We need the sheet for a servo motor's rotor core, 2,136,000 a year. A separate end sheet closes each half of the core.

The core carries eight magnets round its rim, 21.5 mm wide, 7 mm thick and flat on the back. Their backs lie 28.5 mm from the axis. It is 90 mm long in two 45 mm halves, and each half must be handled as one piece before it goes on the shaft. To cancel cogging, the magnets of one half stand 7.5 degrees round from those of the other. I want the same sheet in both halves.

The shaft is knurled to 36.08 mm and has one straight keyway, 5 mm wide and 2 mm deep, for both halves. Peak torque is 28.65 N m over the whole core, top speed 3,000 r/min.

The sheet is 0.5 mm M400-50A, stamped, with eight flats 28.5 mm from the axis. Each flat is 21.6 mm wide between noses 1 mm high, which place a 21.5 mm magnet while its glue sets.

The bore is 36 ±0.035 mm, so even the largest is 0.045 mm tight on the knurl. A 4.9 mm key, 1.5 mm high, runs in the shaft's keyway. It stands 3.75 degrees off a pole. When one half is turned over, the offset changes sides, and the two rows of magnets lie 7.5 degrees apart with a single sheet.

Four half-sheared pegs on a 47 mm circle hold a half together. Each is 3.02 mm across and 0.3 mm high, and presses into the 3 mm pit of the next sheet. Eight 5 mm holes on the same circle take out some mass. They leave 2.5 mm of iron under the flats and 3 mm round the bore.

CAD program (OpenSCAD, mm):

```openscad
// Rotor lamination.

$fn = 96;
eps = 0.01;

LAMINATION_T = 0.5;
POLES = 8;
SKEW = 7.5;
ROTOR_D = 72;
BANDING_T = 0.5;
MAGNET_W = 21.5;
MAGNET_T = 7;
CORE_FLAT = ROTOR_D / 2 - BANDING_T - MAGNET_T;
NOSE_H = 1;
NOSE_PLAY = 0.1;
NOSE_R = 0.3;
CORE_BORE = 36;
CORE_HOLE_D = 5;
CORE_HOLE_PCD = 47;
// half-sheared pegs, which lock the sheets of a pack together in the die
DIMPLE_D = 3;
DIMPLE_H = 0.3;
DIMPLE_TIGHT = 0.02;
CORE_KEY_W = 5;
CORE_KEY_H = 1.5;
CORE_KEY_PLAY = 0.1;
CORE_KEY_R = 0.3;
DIMPLE_COUNT = POLES / 2;
DIMPLE_ANGLE = 180 / POLES;

function turned(point, degrees) = [
    point[0] * cos(degrees) - point[1] * sin(degrees),
    point[0] * sin(degrees) + point[1] * cos(degrees)
];

function rotor_corners() =
    let (
        edge = (MAGNET_W + NOSE_PLAY) / 2,
        pole = [
            [CORE_FLAT + NOSE_H, -edge],
            [CORE_FLAT, -edge],
            [CORE_FLAT, edge],
            [CORE_FLAT + NOSE_H, edge]
        ]
    )
    [for (k = [0 : POLES - 1]) for (corner = pole) turned(corner, 360 * k / POLES)];

module around(radius, count, start = 0) {
    for (k = [0 : count - 1])
        rotate(start + 360 * k / count)
            translate([radius, 0])
                children();
}

// Its key stands half the skew off a pole, so that a pack which is turned over lies the whole skew from the other.
module core_bore() {
    difference() {
        circle(d = CORE_BORE, $fn = 192);
        rotate(SKEW / 2 - 90)
            translate([CORE_BORE / 2, 0])
                offset(r = CORE_KEY_R)
                    offset(delta = -CORE_KEY_R)
                        square([2 * CORE_KEY_H, CORE_KEY_W - CORE_KEY_PLAY], center = true);
    }
}

module rotor_sheet() {
    linear_extrude(LAMINATION_T)
        difference() {
            offset(r = NOSE_R)
                offset(delta = -NOSE_R)
                    polygon(rotor_corners());
            core_bore();
            around(CORE_HOLE_PCD / 2, POLES)
                circle(d = CORE_HOLE_D);
        }
}

module dimples() {
    around(CORE_HOLE_PCD / 2, DIMPLE_COUNT, DIMPLE_ANGLE)
        children();
}

union() {
    difference() {
        rotor_sheet();
        dimples()
            translate([0, 0, -eps])
                cylinder(d = DIMPLE_D, h = DIMPLE_H + eps);
    }
    dimples()
        translate([0, 0, LAMINATION_T - eps])
            cylinder(d = DIMPLE_D + DIMPLE_TIGHT, h = DIMPLE_H + eps);
}
```
